Two pillow blocks at the end of a hoist shaft need something to stand on. It projects from the side of a welded steel cross beam and is level with the beam's top.

Datum: the beam's face, and the middle between the blocks. The shaft runs parallel to the face, 220 mm out. The blocks sit 65 mm either side of the middle. Each has two M14 bolts, 137 mm apart across the shaft, through spacers 44 mm in diameter. A 12 mm gusset, 350 mm long, will support the part along its middle line.

A chain sprocket on the shaft, 140 mm from the middle, pulls down with 4.6 kN at worst. That puts 7.3 kN on the outer block. The chain's strands pass down beside the part, their near side 123 mm from the middle.

Indoors, damp. Make 80 a year, four to a machine.

A flat plate of S235 does this, laser-cut and welded to the beam and gusset. It is 360 mm long and 210 mm wide. The outer spacers end 310 mm from the beam, so they stand fully on it, and 18 mm remains to the chain on the sprocket's side.

Thickness follows from the outer block, whose load lies 59 mm outside the gusset's flank. The moment is 7,300 × 59 = 431 N m. Spread over the 360 mm length, a 15 mm plate sees 431,000 / 13,500 = 32 MPa.

The four bolt holes are 15.5 mm, at 151.5 and 288.5 mm from the beam. They are plain clearance holes, cut with the outline, so the part needs no machining.

The part in FreeCAD (millimetres):

```python
"""Bearing shelf, its underside on z = 0. The beam's face is at x = -210, the shaft at x = 10, and the middle between the blocks at y = 0."""

import FreeCAD as App
import Part
from FreeCAD import Vector

SIDES = (-1, 1)
CLEAR = {4: 4.5, 5: 5.5, 6: 6.6, 8: 9, 10: 11, 12: 13.5, 14: 15.5, 16: 17.5}
PAD_T = 15
POST_W = 300
TOP_TUBE = (90, 160, 5)
TOP_FACE = TOP_TUBE[0] - POST_W  # x of the beam's face
SHAFT_X = 10
UCP208 = dict(bore=40, h=49.2, foot=(184, 54, 18), bolts=137, slot=(21, 17), body=35, rim=51.8, ring=(-19, 30.2), grub=8)
SHELF_W = 210
SHELF_L = 360
SHELF_BLOCKS = (-65, 65)
RISERS_X = [SHAFT_X + s * UCP208["bolts"] / 2 for s in SIDES]

t = PAD_T
holes = [(x, y, CLEAR[14]) for x in RISERS_X for y in SHELF_BLOCKS]
corner = 3

piece = Part.makeBox(SHELF_L, SHELF_W, t, Vector(TOP_FACE, -SHELF_W / 2, 0))
upright = [e for e in piece.Edges if abs(e.BoundBox.ZLength - t) < 0.01]
piece = piece.makeFillet(corner, upright)
for x, y, d in holes:
    piece = piece.cut(Part.makeCylinder(d / 2, t + 2, Vector(x, y, -1)))

result = piece
Part.show(result)
```
